- One of three equal gears round a central pinion in the elbow reducer of an exhibition arm. Each turns a crankshaft, and the three cranks must stay exactly in step.
- Pinion: 18 teeth, module 0.8, 20°. Centre distance 26.4 mm.
- Crankshaft end: a hexagon 6.45 across flats and 5 mm long, between a shoulder and a spring clip.
- Room: radius 21.5 about the crankshaft.
- Joint peak of 110 N·m through 81:1, shared by three: 63 N at the teeth. 600 rpm, in a film of grease.
- The fitter must not need to look for a mark.
- Nine a year.

The centre distance fixes the tooth count: 2 × 26.4 / 0.8 − 18 = 48. That suits the hexagon, because 48 divides by six. Every flat then puts a tooth in the same place, and the gear is in time however it is slid on. This holds only if a tooth is centred on a corner of the hexagon in all three gears, as drawn, so the hob is clocked to the bore.

The bore is a broached hexagon, 6.5 across flats, 0.05 mm loose so that it always goes on by hand. But that play lets the gear rock on its crank by 0.025 / 1.86 = 0.013 rad, or 0.8° each way, which is 0.26 mm at the teeth: the fit alone doesn't keep the cranks exactly in step. So I keep the bore at 6.5 and have the gear bonded to the clean, dry hexagon with retaining compound, which sets with the pinion in mesh. That leaves only the mesh's own backlash, 0.08 × 0.8 = 0.06 mm. The gear fills the 5 mm between shoulder and clip, and its Ø40 tip circle leaves 1.5 mm of room.

Bending is light: 63 N / (5 × 0.8 × 0.4) = 39 MPa. Wear in a thin film of grease matters more, so I use 16MnCr5, hobbed and then case-hardened, with the faces ground flat. At this diameter a plain disc without a hub is enough.

The model, in FreeCAD:

```python
"""Small spur gear. z is the crankshaft's axis, with the shoulder at z = 25 and the clip at z = 30."""

import math

import FreeCAD as App
import Part
from FreeCAD import Vector

# Involute teeth of 20 degrees, one of them on +x.
MODULE = 0.8
COUNT = 48  # a multiple of six teeth, and so is in time on any flat
START = 25
END = 30
PLAY = 0.08  # of its mesh, as a share of the module
TIP = MODULE * (COUNT + 2)
BACKLASH = PLAY * MODULE

HEXAGON = 6.5  # across flats
EDGE = 0.3

ORIGIN = Vector(0, 0, 0)
AXIS = Vector(0, 0, 1)
OVERCUT = 1  # of the cutting tools, beyond both ends


def polar(radius, angle):
    return Vector(radius * math.cos(math.radians(angle)), radius * math.sin(math.radians(angle)), START - OVERCUT)


def prism(wire):
    return Part.Face(wire).extrude(Vector(0, 0, END - START + 2 * OVERCUT))


def gear_blank():
    """A round blank with chamfered corners. The chamfers of the bore run on inwards until they meet."""
    outside, bore = TIP / 2, HEXAGON / 2 + EDGE
    half_width = (END - START) / 2
    points = [
        (bore, START),
        (outside - EDGE, START),
        (outside, START + EDGE),
        (outside, END - EDGE),
        (outside - EDGE, END),
        (bore, END),
        (bore - half_width, START + half_width),
    ]
    section = Part.makePolygon([Vector(r, 0, z) for r, z in points + points[:1]])
    blank = Part.Face(section).revolve(ORIGIN, AXIS, 360)
    # The seam lies in a gap between two teeth
    return blank.rotated(ORIGIN, AXIS, 180 / COUNT)


def tooth_gaps():
    """The gaps between the teeth."""
    pitch = MODULE * COUNT / 2
    base, root, tip = pitch * math.cos(math.radians(20)), pitch - 1.25 * MODULE, TIP / 2 + 0.1 * MODULE

    def involute(radius):
        pressure = math.acos(base / radius)
        return math.tan(pressure) - pressure

    def flank(radius, side):
        half_tooth = (math.pi * MODULE / 2 - BACKLASH / 2) / 2 / pitch + involute(pitch) - involute(radius)
        return polar(radius, side * (180 / COUNT - math.degrees(half_tooth)))

    outer = polar(tip + MODULE, 0)
    gap = prism(Part.Wire([
        Part.Arc(flank(root, -1), flank(pitch, -1), flank(tip, -1)).toShape(),
        Part.LineSegment(flank(tip, -1), outer).toShape(),
        Part.LineSegment(outer, flank(tip, 1)).toShape(),
        Part.Arc(flank(tip, 1), flank(pitch, 1), flank(root, 1)).toShape(),
        Part.LineSegment(flank(root, 1), flank(root, -1)).toShape(),
    ]))
    return [gap.rotated(ORIGIN, AXIS, (k + 0.5) * 360 / COUNT) for k in range(COUNT)]


def hexagon(across):
    corner = across / 2 / math.cos(math.radians(30))
    return prism(Part.makePolygon([polar(corner, 60 * (k % 6)) for k in range(7)]))


# The hob is clocked to the bore, with a tooth centred on a corner of the hexagon.
# The gear is bonded to its crank with retaining compound, which sets with the pinion in mesh
result = gear_blank().cut(hexagon(HEXAGON)).cut(tooth_gaps())
Part.show(result)
```
